The stove door's window is a 5 mm glass-ceramic pane, edged with soft folded tape, in a recess in the back of the iron door. This part holds its lower edge in place.

Heights are from the door's lower edge and widths from its centreline. The iron has a flat ledge from 23.5 to 32.3 up, with M4 threads 28 up, at 62 and 186 to either side. The pane's lower edge is at 34.5, and the pane is 425 wide. The tape's back stands 0.6 proud of the ledge and should be pressed down to it, evenly, without a hard spot on the glass. The window seen from the room begins at 44.5, and nothing should show in it. There is 12 of free depth behind the ledge.

The pane is changed at home with a screwdriver, after years of heat. 2,000 a year.

What the pane needs is a long, slightly springy edge, so a flat strip is enough: DC01, 1.21 thick, laser cut and painted.

It starts at 23.5, where the ledge becomes flat, and is 18 wide. Its upper edge is then at 41.5. It laps the pane by 7, over the tape, and stays 3 below the visible window.

Screwed down on the ledge, it presses the tape in by 0.6. The ledge stops the strip, so an owner cannot crush the glass by overtightening. The thin sheet gives a little where the tape is thicker.

At 410 long it presses on nearly the full width of the pane. The four holes are 4.5 for M4, which leaves room for casting scatter. They sit 4.5 from the lower edge, because the ledge is there and the rest of the width is needed over the glass.

The part in CadQuery (millimetres):

```python
"""Lower retainer."""

import cadquery as cq

SKIN = 1.21
M4_CLEAR = 4.5
RETAINER_L, RETAINER_W, RETAINER_IN, RETAINER_SCREW_IN, RETAINER_PITCH = 410, 18, 23.5, 28, 124
RETAINER_XS = [(k - 1.5) * RETAINER_PITCH for k in range(4)]
LOWER_SCREWS = [(x, RETAINER_SCREW_IN) for x in RETAINER_XS]

strip = (
    cq.Workplane("XZ")
    .center(0, RETAINER_IN + RETAINER_W / 2)
    .rect(RETAINER_L, RETAINER_W)
    .extrude(-SKIN)
    .edges("|Y")
    .fillet(2)
)
screw_holes = (
    cq.Workplane("XZ")
    .pushPoints(LOWER_SCREWS)
    .circle(M4_CLEAR / 2)
    .extrude(-SKIN)
)

result = strip.cut(screw_holes)
```
